A ball screw hangs from a pair of angular contact bearings in a plate, and this cover keeps them in.

Datum is the screw's axis and the plate's top face.
- The bearings' outer rings are 47 in diameter. They stand 0.3 proud of the plate and must be clamped. The shoulder under them has a 40 opening.
- Four M5 threads lie at (±22, ±22). Their cap screws have heads 5 high.
- A spacer, 27 in diameter, turns with the screw in the middle.
- A belt pulley, 54 in diameter, turns above, its underside at 12.

When the drive pushes its slide down at peak force, the screw presses up with 15 kN, and only the cover holds it. 400 a year.

Height and strength decide the thickness. The cover starts at 0.3, under a pulley at 12. With the 5 mm screw heads on top, a 6 mm plate would be the most that fits: the heads would end at 11.3 and leave 0.7.

In its corners that plate would be strong enough. Each screw takes 3.75 kN, 9.4 mm outside the middle of the clamped ring. Across the corner the plate is 38 wide there, so the stress would be 35,000 / 231 = 152 MPa. The screws' preload bends the same section, so it is kept to 5 kN each, or 203 MPa, which S235 still bears there.

The sides are weaker, and a 6 mm plate would fail in them. Halfway between two screws the bore leaves a strip only 9 wide. The screws pull at 22 from the middle, and each half of the ring presses at 13.85 on average, so each strip is bent by 3,750 × 8.15 = 30,600 N mm. Over 54 mm³ that would be 566 MPa, and at full preload 755 MPa, while S235 yields at 235. So the plate is 10 thick, of S355, with the screw heads sunk 5 into it in 10 mm counterbores. The preload then gives 40,800 / 150 = 272 MPa, which S355 bears, and cover and heads end at 10.3, 1.7 below the pulley.

The plate is 58 square with 5 mm corners, which leaves 7 from the screw's middle to the edge, and 2 beside the counterbore. The bore is 40, like the shoulder below, so both grip the outer ring over the same 3.5 mm and the spacer turns free. The cover rests on the ring and not on the plate, so the screws really clamp the bearings. It is laser-cut, with 5.5 holes drilled in a jig and counterbored, and blackened.

The model, in CadQuery:

```python
"""Z bearing cover. z = 0 is its underside, which lies 0.3 above the plate's top face."""

import cadquery as cq

CLEAR = {3: 3.4, 4: 4.5, 5: 5.5, 6: 6.6, 8: 9, 10: 11, 30: 30.5}
SINK = {5: 10, 6: 11, 8: 15, 10: 18}

Z_COVER_SCREWS = [(-22, -22), (-22, 22), (22, -22), (22, 22)]


def bearing_cover(size, bore, screws):
    """Of S355; the screw heads are sunk flush, to make room for its thickness under the pulley."""
    return (
        cq.Workplane("XY")
        .box(size, size, 10, centered=(True, True, False))
        .edges("|Z")
        .fillet(5)
        .faces(">Z")
        .workplane(origin=(0, 0, 10))
        .hole(bore)
        .pushPoints(screws)
        .cboreHole(CLEAR[5], SINK[5], 5)
    )


result = bearing_cover(58, 40, Z_COVER_SCREWS)
```
